The sloping glass panel of a laboratory balance ends in an exposed edge at the front, where vessels and hands knock against it. A strip is to guard that edge. Datum: the flat ledge of the housing on which glass and strip both lie.

- Glass edge: an arc of 461 mm radius, bulging toward the user, 209 mm across the chord.
- The glass's upper face is 2.5 mm above the ledge: 2 mm of glass on 0.5 mm of bonding film. The strip must not stand above it, so that a cloth passes freely.
- At mid-width the ledge runs about 4 mm out in front of the glass, at the glass's corners about 3.4 mm. Sideways it runs about 2 mm past the glass at each end.
- Cover the edge over its whole length and past both ends.
- It is bonded to the ledge and carries no load but knocks.
- Wiped daily with water or 70 % ethanol; 5 to 40 °C.
- 4,000 a year.

A straight strip could be bent round the glass, but it would stay under stress: 1.1 mm / 462 mm = 0.24 % strain, or about 5 MPa in ABS. Ethanol can crack ABS that is held under tension. The strip is therefore injection moulded to its curve and lies there relaxed. The wiping is still to be tested.

- **Section:** 2.2 mm wide, so it stays on the ledge, and 2.2 mm high. The glue adds about 0.1 mm, and 2 mm glass may be 0.2 mm thin, so a strip of the full 2.5 mm could stand 0.3 mm above the glass. 2.2 mm is therefore also the upper limit in moulding; beside glass of full thickness the strip's top lies 0.2 mm low.
- **Gap:** it follows the glass at 0.1 mm, close enough to shield the edge without pressing on it.
- **Front edge:** the upper outside edge is rounded to 1.5 mm, which leaves no sharp corner for hand or cloth along the front. Ends cut square would still have sharp corners, so their upper and front edges are rounded to 0.5 mm.
- **Length:** 212 mm, 1.5 mm past the glass at each end, so the corners are covered too.
- **Underside:** plain and flat, all of it for the bond.

The model, in OpenSCAD:

```openscad
// Edge trim. It guards the lower edge of the glass.

GLASS_W = 209;
GLASS_T = 2;
FILM_T = 0.5;
GLASS_FOOT = [-97, -109];
TRIM_L = 212;
TRIM_W = 2.2;
TRIM_H = GLASS_T + FILM_T - 0.3;  // room for 0.1 of glue, and for glass 0.2 thin
ROUND = 1.5;
END_ROUND = 0.5;

// The circle along the glass's lower edge: its centre's y and its radius.
rise = GLASS_FOOT[0] - GLASS_FOOT[1];
radius = (pow(GLASS_W / 2, 2) + pow(rise, 2)) / (2 * rise);
centre = GLASS_FOOT[1] + radius;

// Section of the trim, as points (radius, z), with its outer top edge rounded.
// The inset draws in its top and front.
function section(inset) =
    let (inner = radius + 0.1, outer = inner + TRIM_W - inset,
         top = TRIM_H - inset, r = ROUND - inset)
    concat(
        [[inner, 0], [outer, 0]],
        [for (a = [0:3.75:90])
            [outer - r + r * cos(a), top - r + r * sin(a)]],
        [[inner, top]]
    );

// Places along the trim, as x and inset; the inset rounds both ends.
full = TRIM_L / 2 - END_ROUND;
places = concat(
    [for (a = [-90:15:-15]) [END_ROUND * sin(a) - full, END_ROUND * (1 - cos(a))]],
    [for (x = [-full:full]) [x, 0]],
    [for (a = [15:15:90]) [END_ROUND * sin(a) + full, END_ROUND * (1 - cos(a))]]
);

// The sections, each set on the arc at its place, and the skin between them.
module trim() {
    rings = [for (p = places)
        [for (q = section(p[1]))
            [p[0], centre - sqrt(q[0] * q[0] - p[0] * p[0]), q[1]]]];
    n = len(rings[0]);
    last = (len(rings) - 1) * n;
    polyhedron(
        points = [for (ring = rings) each ring],
        faces = concat(
            [[for (i = [n - 1:-1:0]) i], [for (i = [0:n - 1]) last + i]],
            [for (j = [0:n:last - n], i = [0:n - 1])
                let (k = (i + 1) % n)
                each [[j + n + k, j + n + i, j + i], [j + n + k, j + i, j + k]]]
        )
    );
}

trim();
```
